Background: a robot backs on to its charging dock, where two sprung pins press on copper contacts in its tail. This part holds the contacts and keeps them apart electrically.

Datum: the cover's outer tail face, the centre line, and the underside of the steel floor plate.
- Contacts: at 28 mm to each side, 12 mm below the plate. Heads 18 mm across and 6 mm thick, seated 9 mm in from the tail face; shanks 10 mm across and 24 mm long. They are glued into this part.
- A cable lug is screwed against the end of each shank, and must press on copper.
- The floor plate has two M4 threads, 10 mm to each side and 22 mm in from the tail face.
- The cover's window is 93 mm wide and reaches 25.5 mm below the plate.
- Charging: 24 V, up to 15 A.
- Wet cleaning; bare metal objects may touch the tail.
- 60 a year.

The part must insulate, and it has bores from two directions with steps in them. Sintered PA12 does both in one piece, without a tool.

The block is 90 mm wide, 24 mm high and 30 mm deep, which leaves 1.5 mm to the window at the sides and below. Each contact lies in an 18.4 mm recess, 7 mm deep, so its face is 1 mm behind the block's. A flat metal object laid across the tail can't bridge the two.

The shanks pass through 10.3 mm holes. The block ends 32 mm in from the tail face and the shanks at 33 mm, so they stand out by 1 mm and the lug clamps on copper, not on nylon. The lug therefore doesn't hold the contact in the block: the glue round the shank does. Loose, a contact could slide out by that 1 mm and lie flush with the block's face.

Two M4 screws go up from below through 8.6 mm counterbores, which leave 5 mm of nylon under the floor plate. Their heads are thus sunk almost 17 mm deep, away from the contacts.

The model, in build123d:

```python
"""Dock block, where it sits in the robot: x is forward, y to the left, z up from the floor.

The cover's tail face is at x = -377, the centre line at y = 0 and the floor plate's underside at z = 90.
"""

from build123d import *

TAIL = -377
CHASSIS_Z = 90
DOCK_HALF, DOCK_X, DOCK_Z, CONTACT_X, CONTACT_Y, SHANK_D = 45, (TAIL + 2, -345), (66, CHASSIS_Z), TAIL + 9, (-28, 28), 10
CLEAR = {2: 2.4, 2.5: 2.9, 3: 3.4, 4: 4.5, 5: 5.5, 6: 6.6, 8: 9}  # clearance hole for each screw
ADD = Mode.ADD
CUT = Mode.SUBTRACT
TOP, AHEAD = Plane.XY, Plane.YZ  # sketches in (x, y) along z, and in (y, z) along x
SIDE = Plane.XZ  # sketches in (x, z); the features below measure along +y
FAR = 1600


def grid(us, vs):
    return [(u, v) for u in us for v in vs]


def outline(*corners):
    """A sketch through corners (u, v), or (u, v, radius) where they are rounded."""
    with BuildSketch() as sketch:
        with BuildLine():
            Polyline(*[c[:2] for c in corners], close=True)
        make_face()
        for u, v, radius in (c for c in corners if len(c) > 2 and c[2]):
            fillet(sketch.vertices().sort_by_distance((u, v, 0))[0], radius)
    return sketch.face()


def frame(u0, u1, v0, v1, radius=0):
    return outline((u0, v0, radius), (u1, v0, radius), (u1, v1, radius), (u0, v1, radius))


def level(on, at):
    return on.offset(-at if on is SIDE else at)


def prism(sketch, start, end, on=TOP, mode=ADD):
    """Extrudes a sketch from start to end along the plane's axis."""
    way = level(on, end).origin - level(on, start).origin
    extrude(level(on, start) * sketch, amount=way.length, dir=way.normalized(), mode=mode)


def block(x0, x1, y0, y1, z0, z1, radius=0, mode=ADD):
    prism(frame(x0, x1, y0, y1, radius), z0, z1, mode=mode)


def rods(points, diameter, start, end, on=TOP, mode=ADD):
    with Locations(*[level(on, (start + end) / 2).location * Pos(*p) for p in points]):
        Cylinder(diameter / 2, abs(end - start), mode=mode)


def holes(points, diameter, start=-FAR, end=FAR, on=TOP):
    rods(points, diameter, start, end, on, CUT)


def both(points):
    return [(x, side * y) for side in (1, -1) for x, y in points]


DOCK_SCREWS = both([(-355, 10)])

contacts = grid(CONTACT_Y, (sum(DOCK_Z) / 2,))
with BuildPart() as part:
    block(*DOCK_X, -DOCK_HALF, DOCK_HALF, *DOCK_Z, 3)
    holes(DOCK_SCREWS, CLEAR[4])
    holes(DOCK_SCREWS, 8.6, DOCK_Z[0], CHASSIS_Z - 5)
    holes(contacts, SHANK_D + 0.3, on=AHEAD)
    holes(contacts, 18.4, DOCK_X[0], CONTACT_X, AHEAD)

result = part.part
```
